- End post of a guard rail, standing on top of a travelling gantry beam.
- Heights are from the beam's top. A steel foot of 56 × 90 mm is welded there, 12.7 mm thick.
- Four level rails, round tube of 25.4 mm cut square, end on one side of the post. Their centres are at 251, 476, 791 and 1,106 mm.
- The next post is 850 mm away. A level push of 300 N per metre of bay, 255 N in all, may act at the top rail. Strength is checked at 1.75 times that, and the rail may give 30 mm.
- Made 30 times a year, painted, for indoor use.

I size the post as if it stood alone, without help from the rails. The push acts 1,094 mm above the foot, so the root sees 255 × 1.094 = 279 N·m.

Square S235 tube of 31.75 × 3 mm has a section modulus of about 2,690 mm³. That gives 104 MPa, and 182 MPa at the strength load, under the steel's 235 MPa. The top gives about 12 mm, plus what the foot yields.

A square post lets the rails be cut straight. Only at their edges, over the post's rounded corners, is there a gap, and it stays under 1 mm for the weld to fill.

The tube is sawn to 1,123.7 mm in one length and ends 30 mm above the top rail's centre.

CAD program (CadQuery, mm):

```python
"""Beam post, drawn lying along x with its middle at the origin; +x is up once it stands, and its lower end then rests on the foot, 12.7 above the beam's top.
BEAM_Z and the other heights in Z count from the shop's floor."""

import cadquery as cq

PLATE_13 = 12.7
POST_W, POST_H, POST_WALL = 31.75, 31.75, 3
BEAM_H = 228.6
BEAM_Z = 2755
POST_OVER = 30
LEFT_RAILS_Z = (3235, 3460, 3775, 4090)

length = LEFT_RAILS_Z[-1] + POST_OVER - (BEAM_Z + BEAM_H) - PLATE_13

bore = (
    cq.Workplane("XY")
    .box(length, POST_W - 2 * POST_WALL, POST_H - 2 * POST_WALL)
    .edges("|X")
    .fillet(POST_WALL)
)

result = (
    cq.Workplane("XY")
    .box(length, POST_W, POST_H)
    .edges("|X")
    .fillet(2 * POST_WALL)
    .cut(bore)
)
```
